Four uprights carry a sheet roof over electrical connections on a robot track's moving deck, and fitters lean on it with up to 500 N at the top. Measured from the deck, each upright starts on an 8 mm foot plate and ends under the roof sheet at 426 mm; square rails 50 mm wide meet two adjoining sides of it, centred at 43 and 401 mm, and are welded there, as is a plate for a small oil pump on one of them. The hall is dry and dusty, hands must reach in between the uprights, and 480 are needed a year.

Take the worst case, where one upright alone holds the 500 N: the moment at its foot is 500 × 418 mm = 209 N m. A 60 mm square tube with a 3 mm wall has a section modulus of 11,900 mm³, so the stress is 18 MPa, and the top moves under 0.2 mm.

Strength would allow a smaller tube, but the rails decide the width. With 5 mm corner radii, a 60 mm side has exactly 50 mm of flat, so a rail's end lies flush all round and is easy to weld.

The length is 426 − 8 = 418 mm, cut square at both ends. The post has no holes of its own: foot plate and rails are welded to it, and on one post the pump's plate.

S235 hollow section needs only a saw cut, and it is painted after the frame is welded.

CAD program (CadQuery, mm):

```python
"""Guard post, upright along z; z = 0 is the middle of its length, 217 mm above the deck."""

import cadquery as cq

GUARD_POST = 60
GUARD_WALL = 3
GUARD_R = 5
GUARD_H = 428
SHOE_T = 8
ROOF_T = 2
GUARD_POST_L = GUARD_H - SHOE_T - ROOF_T

w = GUARD_POST
h = GUARD_POST
wall = GUARD_WALL
length = GUARD_POST_L
r = GUARD_R

bore = (
    cq.Workplane("XY")
    .box(w - 2 * wall, h - 2 * wall, length)
    .edges("|Z")
    .fillet(r - wall)
)

result = (
    cq.Workplane("XY")
    .box(w, h, length)
    .edges("|Z")
    .fillet(r)
    .cut(bore)
)
```
